The tilting head of a glass lifter moves on a linkage with 30 mm pins. At four of its pivots, a pair of parallel plates needs a common bearing housing between the arms of a fork.

Datum: the middle of the pivot's width.

- Bushes: two per pivot, 30 x 34 x 30 mm, PTFE-lined bronze, pressed in from the ends.
- The fork's inner faces are at ±65 mm.
- Plates to join: at two pivots they lie from 49 to 64 mm on each side, at the other two from 35 to 47 mm. Their holes are 50.3 mm.
- Radial load up to 95 kN, with an 800 kg pane and the head tilted fully down.
- Slow swinging through part of a turn, outdoors.
- 160 a year.

One tube serves all four pivots, because the plates can be welded anywhere along a plain outside. It is 128 mm long, which leaves 1 mm to the fork on each side.

The 34 mm bore takes the bushes. At 95 kN the two of them see 95,000 / (2 x 30 x 30) = 53 MPa. Placing them at the ends keeps the pin's bending short, as the fork grips it just outside. The 50 mm outside diameter leaves an 8 mm wall, enough to weld the plates on without burning through.

It is turned from S355 tube with 1 mm lead-ins at both mouths, for the bushes and for threading through the plates. Welding pulls the bore out of round, so it is finished afterwards in one pass, which also lines up both bushes. Then it is painted.

CAD program (FreeCAD, mm):

```python
"""Linkage boss."""

import FreeCAD as App
import Part
from FreeCAD import Vector

LEAD_IN = 1
THIRD_HALF = 39
NOSE_PLATE_T = 15
HEAD_BOSS_D = 50
HEAD_BUSH_D = 34
PACKER_T = 10
NOSE_IN = THIRD_HALF + PACKER_T
NOSE_OUT = NOSE_IN + NOSE_PLATE_T

inside = HEAD_BUSH_D
outside = HEAD_BOSS_D
length = 2 * NOSE_OUT

a, b, h = inside / 2, outside / 2, length / 2
base = Vector(0, 0, -h)
part = Part.makeCylinder(b, length, base).cut(Part.makeCylinder(a, length, base))
rims = [e for e in part.Edges if isinstance(e.Curve, Part.Circle)]
part = part.makeChamfer(LEAD_IN, rims)

result = part
Part.show(result)
```
